This part covers the folding blades of a drone's propeller and holds the upper ends of their pins. The lower hub sits on the motor. Heights are from the motor's top face.

- Hub: 28 x 15 mm in outline, tapering to 8.6 mm at its ends before their corners are rounded to 4.2 mm; a slot 10.4 mm wide across it, with its floor 1.4 mm up; ears beside the slot 2.4 mm up.
- Motor: two M2 threads, 3.2 mm deep, on the slot's centreline at 4.8 mm each side of the axis. They must hold hub and cap together. The 3 mm shaft ends 2 mm up.
- Blades: roots 2.2 mm thick with 4.2 mm radius round their pins, needing 0.1 mm of play above and below. They fold through about 90 degrees and need something to stop on.
- Pins: 3 mm across, 9.5 mm from the axis, with 4.8 mm heads on top of this part.
- Each blade lifts with 2.6 N and pulls outward with 105 N, half of it here.

Supply 24,000 a year, four per drone.

Lift tries to raise the cap off the hub, so the cap must reach down to where the motor's screws can hold it. A block 10.2 x 14.6 mm does this: it goes 3.4 mm down between the blades and stands on the floor of the hub's slot. That also sets the gap for the blades at 2.4 mm, and the folded blades stop on its sides.

The screws sit in 4.2 mm wells with 1 mm of block under their heads. An M2 x 5 screw then enters the motor by 5 - 1 - 1.4 = 2.6 mm, short of the thread's end.

Above the block a 1.2 mm plate follows the hub's outline and carries the pins in 3.1 mm holes. Half of 105 N on 3 x 1.2 mm is 15 MPa, which suits injection moulded PA6-GF30. A blind 3.2 mm hole clears the shaft and leaves the top closed. The upper edge is rounded to 0.5 mm.

The part in CadQuery (millimetres):

```python
"""Hub cap. The hub's screws clamp its spine, and so carry the blades' lift.

z = 0 is the underside of the plate, 4.8 mm above the motor's top face.
"""

import math
import cadquery as cq

PIN_DRAFT = 0.6
CLEAR = 2.3
WELL = 4.2
HUB_SCREW_Y, BLADE_PIVOT = 4.8, 9.5
HUB_EAR, HUB_WEB, BLADE_ROOT, HUB_CAP, BLADE_PLAY = 2.4, 1.4, 2.2, 1.2, 0.1
HUB = [(5.1, -7.5), (14, -4.3), (14, 4.3), (5.1, 7.5)]
SPINE = (10.2, 14.6)  # the folded blades stop on it
BLADE_PIN = 3


def tan(degrees):
    return math.tan(math.radians(degrees))


def peg(at, root, tip, d, draft=PIN_DRAFT):
    """A boss, or the pin that cores a hole: d across at its tip."""
    height = abs(tip - root)
    return cq.Workplane(
        obj=cq.Solid.makeCone(
            d / 2 + height * tan(draft), d / 2, height, cq.Vector(*at, root), cq.Vector(0, 0, tip - root)
        )
    )


HUB_HEIGHT = HUB_EAR + BLADE_ROOT + 2 * BLADE_PLAY

plate = (
    cq.Workplane("XY")
    .polyline(HUB + [(-x, -y) for x, y in HUB])
    .close()
    .extrude(HUB_CAP)
    .edges("|Z and (<X or >X)")
    .fillet(4.2)
    .edges("|Z and (<Y or >Y)")
    .fillet(2)
    .faces(">Z")
    .edges()
    .fillet(0.5)
)

spine = (
    cq.Workplane("XY")
    .placeSketch(cq.Sketch().rect(*SPINE).vertices().fillet(0.6))
    .extrude(HUB_HEIGHT - HUB_WEB, taper=PIN_DRAFT)
    .rotate((0, 0, 0), (1, 0, 0), 180)
)

cap = (
    plate.union(spine)
    .faces(">Z")
    .workplane(origin=(0, 0, 0))
    .pushPoints([(0, -HUB_SCREW_Y), (0, HUB_SCREW_Y)])
    .hole(CLEAR)
    .pushPoints([(-BLADE_PIVOT, 0), (BLADE_PIVOT, 0)])
    .hole(BLADE_PIN + 0.1)
)
for y in (-HUB_SCREW_Y, HUB_SCREW_Y):
    cap = cap.cut(peg((0, y), 3, HUB_EAR - HUB_HEIGHT, WELL))
cap = cap.cut(peg((0, 0), -6, 0, 3.2))

result = cap
```
